A robot's skirt is made of a front and a back shell, 3 mm thick, which meet in an upright seam on each side with a gap of 0.4 mm. The back shell is drawn off for service; the front one stays. Behind the lower part of each seam we need a strip that stiffens the front shell's edge and keeps both shells flush. Heights are from the floor, widths from the robot's middle plane. The shells begin at 47 mm height. At the seam their skin is 275 mm out at 44 mm height, 267 at 145, 257 at 245, 242 at 345 and 220 at 445. Another strip takes over at 389 mm. A kick of 100 N may land on the seam. Two a robot, 200 a year.

Only the front shell may be glued to the strip, while the back one has to slide over it. So the strip straddles the seam: it is 26 mm wide, with 13 mm bonded behind the front shell and 13 mm left as a ledge for the back one.

It runs from 49 to 385 mm height, 2 mm clear of the shells' foot and 4 mm short of the next strip. The band is 3 mm thick and follows the skin's changing curve, which is why it is printed in PA12 instead of being cut from a flat profile.

A flat band would give way under a kick. A rib 6 mm wide, reaching 22 mm under the skin, makes a T section. If the strip alone carried 100 N in the middle of its 336 mm, the rib's edge would see 8,400 × 12.2 / 5,840 = 18 MPa, well within PA12. It is printed lying down, so that this stress runs along the layers.

The model, in CadQuery:

```python
"""Plinth seam strip."""

import math
import cadquery as cq

SKIRT = ((44, 275, 273, 332, 3.1, 3.8), (145, 267, 262, 312, 3.0, 3.6), (245, 257, 248, 282, 2.9, 3.25),
         (345, 242, 229, 248, 2.75, 2.9), (445, 220, 207, 213, 2.6, 2.6), (545, 195, 186, 186, 2.45, 2.45),
         (645, 180, 167, 167, 2.35, 2.35), (746, 174, 159, 159, 2.3, 2.3))
DRAFT = math.tan(math.radians(2))  # each half leans in from the side seam
WALL = 3
BOND = 0.15  # glue line under and beside formed shells
LINING = (WALL + BOND, 2 * WALL + BOND)  # depths under the skin of what is bonded inside
BUMPER_TOP = 44
SKIRT_FOOT = BUMPER_TOP + 3  # the shells' foot; the level gap between it and the bumper below takes up their scatter
STRAP_FOOT, STRIP_W, STRIP_JOINT = SKIRT_FOOT + 2, 26, 387  # straps and seam strips inside the shells
RIB_W, RIB = 6, (WALL + 1, 22)  # their ribs: width, and depths under the skin
FAR = 2000


def block(x, y, z):
    return (
        cq.Workplane("XY")
        .box(x[1] - x[0], y[1] - y[0], z[1] - z[0], centered=False)
        .translate((x[0], y[0], z[0]))
    )


def row_at(rows, z):
    """The sizes at any height, on smooth curves through the rows."""
    def rate(i):
        a, b = rows[max(i - 1, 0)], rows[min(i + 1, len(rows) - 1)]
        return [(v - u) / (b[0] - a[0]) for u, v in zip(a, b)]

    k = min(max(sum(r[0] <= z for r in rows) - 1, 0), len(rows) - 2)
    h = rows[k + 1][0] - rows[k][0]
    t = (z - rows[k][0]) / h
    if not 0 <= t <= 1:
        end = k + (t > 1)
        return [v + r * (z - rows[end][0]) for v, r in zip(rows[end], rate(end))]
    return [(1 + 2 * t) * (1 - t) ** 2 * a + t * (1 - t) ** 2 * h * p + t * t * (3 - 2 * t) * b + t * t * (t - 1) * h * q
            for a, b, p, q in zip(rows[k], rows[k + 1], rate(k), rate(k + 1))]


def skin_point(rows, side, z, turn):
    """A point of the front (side -1) or back (1); turn runs from -90 at the right seam to 90 at the left."""
    _, half, *sizes = row_at(rows, z)
    deep, full = sizes[side > 0], sizes[2 + (side > 0)]
    s, c = math.sin(math.radians(turn)), math.cos(math.radians(turn))
    r = (abs(s) ** full + abs(c) ** full) ** (-1 / full)
    return cq.Vector((half - DRAFT * deep * r * c) * r * s, side * deep * r * c, z)


def skin_normal(rows, side, z, turn):
    across = skin_point(rows, side, z, turn + 0.01) - skin_point(rows, side, z, turn - 0.01)
    up = skin_point(rows, side, z + 0.1, turn) - skin_point(rows, side, z - 0.1, turn)
    return (up.cross(across) * side).normalized()


def skin_curve(rows, side, z, depth):
    """The level curve at z that lies a depth under the skin, from seam to seam."""
    points = []
    for turn in range(-90, 91, 6):
        source = z
        for _ in range(3):
            source = z + depth * skin_normal(rows, side, source, turn).z
        p = skin_point(rows, side, source, turn) - skin_normal(rows, side, source, turn) * depth
        points.append(cq.Vector(p.x, p.y * (abs(turn) < 90), z))
    return cq.Edge.makeSpline(points, parameters=list(range(len(points))))


def skin_levels(rows):
    heights = [r[0] for r in rows]
    inner = [a + (b - a) * k / 2 for a, b in zip(heights, heights[1:]) for k in (0, 1)]
    return [heights[0] - 20, *inner, heights[-1], heights[-1] + 10]


def skin(rows, depth):
    """The solid whose face lies a depth under the skin; a negative depth stands proud."""
    wires = [cq.Wire.assembleEdges([skin_curve(rows, side, z, depth) for side in (-1, 1)]) for z in skin_levels(rows)]
    return cq.Workplane(obj=cq.Solid.makeLoft(wires))


def shell(rows, outer, inner, zone):
    """The layer between two depths, as far as it lies in the zone."""
    return skin(rows, outer).intersect(zone).cut(skin(rows, inner))


y = 0
width = STRIP_W
low = STRAP_FOOT
high = STRIP_JOINT - 2

strap = shell(SKIRT, *LINING, block(x=(0, FAR), y=(y - width / 2, y + width / 2), z=(low, high)))
rib = shell(SKIRT, *RIB, block(x=(0, FAR), y=(y - RIB_W / 2, y + RIB_W / 2), z=(low + 2, high - 2)))

result = strap.union(rib)
```
